A flywheel of 101.6 mm diameter throws 150 mm foam balls by rolling them along this curved backing, which swings about the flywheel's axis to set the launch angle. Radii and angles are about that axis, from level ahead and over the top, with the hood at zero.

Two side plates, 160 mm apart inside, have 3.8 mm holes at radius 183 mm, at 163, 170.5 and 178 degrees. Between them an idler roller, 50.8 mm in diameter and 51 mm wide, turns at radius 200 mm, 152.5 degrees; its bearings stand 1.4 mm inside the plates. The hood turns 10 degrees towards a fixed guide, 46 mm wide, that ends at 179 degrees, and 20 degrees back towards a 19 mm tube at radius 238 mm, 155 degrees. The part must stop it at both ends against the drive's 104 N m. One a year.

A running face at 176 mm radius leaves 125 mm to the flywheel, so the ball is squeezed by 25 mm. The body is 14 mm thick and fills the 160 mm between the plates, with pilot holes for three tapping screws at each end.

Two slots, 54 mm wide, open its middle. In the upper one the roller stands 1.4 mm proud of the face and touches the ball last. The lower one lets the guide in, and its end at 169 degrees meets the guide after 10 degrees: the first stop.

The second stop is a lug that reaches out to 241 mm radius and meets the tube after 20 degrees. At 104 / 0.238 = 440 N, its root of 46 x 12.3 mm sees about 18 MPa, which PA12 bears.

Recesses 2 mm deep clear the roller's bearings. Sintering from powder makes slots and lug in one piece without supports.

The model, in CadQuery:

```python
"""Hood ramp. x points ahead, y up and z to the right; the flywheel's axis runs along z through x = 115, y = 424."""

import math
import cadquery as cq


def polar(radius, angle, centre=(0, 0)):
    return (centre[0] + radius * math.cos(math.radians(angle)), centre[1] + radius * math.sin(math.radians(angle)))


TAPPING_PILOT = 2.8
BEARING_D = 28.58
PRESS = 0.02
SEAT = round(BEARING_D - PRESS, 2)
SPACER_D = 19
HOOD_IN = 80
FLYWHEEL_AT = (115, 424)
HOOD_MODULE = 2
HOOD_TEETH = (16, 222)
HOOD_LINE = 155
HOOD_RANGE = (-10, 20)  # the ball leaves 72.5 to 42.5 degrees above level
HOOD_PINION_R = HOOD_MODULE * sum(HOOD_TEETH) / 2
HOOD_ARC = (142, 181)
HOOD_R, HOOD_RAMP_T, HOOD_RAMP_FROM, HOOD_SLOT, ROLLER_SLOT_TO, GUIDE_FROM = 176, 14, 150, 54, 161, 179
HOOD_LUG = (4 - HOOD_IN, -30, HOOD_PINION_R + 3)  # from, to, reach: it meets the 19 mm tube, whose axis lies at HOOD_PINION_R
HOOD_LUG_FROM = HOOD_LINE + HOOD_RANGE[1] + math.degrees(math.asin(SPACER_D / 2 / HOOD_PINION_R))
HOOD_EXIT = 152.5  # the roller touches the ball last
HOOD_ROLLER = polar(200, HOOD_EXIT, FLYWHEEL_AT)
HOOD_RAMP_SCREWS = [polar(HOOD_R + HOOD_RAMP_T / 2, a, FLYWHEEL_AT) for a in (163, 170.5, 178)]


def arc(centre, radius, start, end):
    return [polar(radius, angle, centre) for angle in (start, (start + end) / 2, end)]


def sector(centre, inner, outer, start, end, low, high):
    """A piece of a ring between two radii, two angles and two heights."""
    outside = arc(centre, outer, start, end)
    inside = arc(centre, inner, end, start)
    return (
        cq.Workplane("XY", origin=(0, 0, low))
        .moveTo(*outside[0])
        .threePointArc(*outside[1:])
        .lineTo(*inside[0])
        .threePointArc(*inside[1:])
        .close()
        .extrude(high - low)
    )


def disc(diameter, low, high, points):
    return cq.Workplane("XY", origin=(0, 0, low)).pushPoints(points).circle(diameter / 2).extrude(high - low)


ramp = (
    sector(FLYWHEEL_AT, HOOD_R, HOOD_R + HOOD_RAMP_T, HOOD_RAMP_FROM, HOOD_ARC[1], -HOOD_IN, HOOD_IN)
    .cut(disc(SPACER_D + 3, -HOOD_IN, HOOD_IN, [HOOD_ROLLER]))
    .union(sector(FLYWHEEL_AT, HOOD_R + HOOD_RAMP_T, HOOD_LUG[2], HOOD_LUG_FROM, HOOD_ARC[1], *HOOD_LUG[:2]))
)
for start, end in ((HOOD_ARC[0], ROLLER_SLOT_TO), (GUIDE_FROM + HOOD_RANGE[0], HOOD_ARC[1] + 1)):  # for the roller, and for the guide that is the hood's stop
    ramp = ramp.cut(sector(FLYWHEEL_AT, HOOD_R - 1, HOOD_R + HOOD_RAMP_T + 1, start, end, -HOOD_SLOT / 2, HOOD_SLOT / 2))
for diameter, depth, points in ((SEAT + 7, 2, [HOOD_ROLLER]), (TAPPING_PILOT, 14, HOOD_RAMP_SCREWS)):
    ramp = ramp.cut(disc(diameter, -HOOD_IN, depth - HOOD_IN, points))
    ramp = ramp.cut(disc(diameter, HOOD_IN - depth, HOOD_IN, points))

result = ramp
```
